Two opposed hooks hold a lander to its ballast until a wire is burnt through. Design the hook; eight are needed a year. Positions are from its pivot, "inboard" being toward the load.

- Pivot: two plastic bushes, pressed in from either side, with spigots of 16.1 mm diameter and 4.8 length. Their flanges are 9.6 thick and run between plates 30 mm apart.
- Load: a flat bar end presses down with up to 1,420 N. Its underside is 18 mm below the pivot, and it ends 18 mm inboard.
- Wire: it pulls down on an M6 shoulder screw, 120 mm outboard at pivot height. The shoulder is 12 mm long, the thread 11. The wire bears 1,000 N.
- Once the wire parts, the load alone must open the hook.
- Deck lock: an 8 mm pin, 40 outboard and 20 above, must stop it before it lets go.
- End stop: a 12 mm pin, 45.2 outboard and 48.7 above, at 35 degrees.
- Five years in sea water.

All the forces lie in one plane, so the hook is a flat profile, water-jet cut from 10 mm super duplex steel, 1.4410. With two 9.6 mm flanges it leaves 0.8 mm of play between the plates. The bore is reamed to 16 for the press fit.

The toe reaches 28 mm inboard, so it holds the bar's last 10 mm and drops it at about 25 degrees. Load at its very tip asks 1,420 × 28/120 = 330 N of the wire. The bar's end bears at 45 degrees from the pivot, so friction can't easily lock the hook. The toe is 16 mm deep: 1,420 × 13 on 427 mm³ is 43 MPa.

The back stays 15 mm high under the deck pin, which leaves 1 mm, or 1.4 degrees of turn. Then it drops to 8, so the tail meets the end stop at 35. The tail ends at 114 mm and is tapped M6, which centres the shoulder at 120. Tumbling takes off the burrs, and passivating follows.

Five years in sea water decide the steel: even passivated 316 corrodes in crevices, and the pressed bushes make them. Its pitting resistance number is about 24, where sea water asks for 40; 1.4410 reaches that. The water jet keeps the edges cold, since a laser's heat would make them easier for the sea to attack. The screw's thread in the tail is a crevice too, so the screw's designer is asked for an M6 shoulder screw of the same steel.

CAD program (CadQuery, mm):

```python
"""Lever. A hook about its pivot: the toe carries the bar inboard of the pivot, so the load opens it once the tail is free."""

import cadquery as cq

LEVER_T = 10  # super duplex 1.4410, since 316 would corrode in the crevices at the bushes
LEVER_BOSS, LEVER_BORE, TAIL_L, TAIL_H, TAIL_THREAD = 15, 16, 120, 8, 13  # the wire holds 0.15 of the load at the bar's end, 0.23 at the toe's tip
SHOULDER = (8, 12)
TAIL_END = TAIL_L - SHOULDER[1] / 2
TOE_TIP, TOE_DROP, TOE_H, HEEL_AT = -28, 18, 16, 10  # the bar bears at 45 degrees from the pivot, so friction can't easily lock the hook
BACK_L = 46
BACK_RAMP = 9

throat, tip, sole = (-LEVER_BOSS, -TOE_DROP), (TOE_TIP, -TOE_DROP), -TOE_DROP - TOE_H
nape, back = (BACK_L + BACK_RAMP, TAIL_H), (BACK_L, LEVER_BOSS)
lever = (
    cq.Workplane("XY")
    .moveTo(*back)
    .lineTo(0, LEVER_BOSS)
    .tangentArcPoint((-LEVER_BOSS, 0), relative=False)
    .lineTo(*throat)
    .lineTo(*tip)
    .lineTo(TOE_TIP, sole)
    .lineTo(HEEL_AT, sole)
    .lineTo(TAIL_END, -TAIL_H)
    .lineTo(TAIL_END, TAIL_H)
    .lineTo(*nape)
    .close()
    .extrude(LEVER_T)
)
for point, radius in ((throat, 1.5), (tip, 1.5), ((TOE_TIP, sole), 8), ((TAIL_END, -TAIL_H), 1.5), ((TAIL_END, TAIL_H), 1.5), (nape, 8), (back, 8)):
    lever = lever.edges(cq.selectors.NearestToPointSelector((*point, LEVER_T / 2))).fillet(radius)
lever = lever.faces(">Z").workplane(origin=(0, 0, LEVER_T)).hole(LEVER_BORE)

tail_face = cq.Workplane("YZ", origin=(TAIL_END, 0, LEVER_T / 2))
lever = lever.cut(tail_face.circle(6 / 2).extrude(-TAIL_THREAD))  # tapped M6 for the wire's shoulder screw
lever = lever.cut(tail_face.circle(5 / 2).extrude(-(TAIL_THREAD + 4)))

result = lever
```
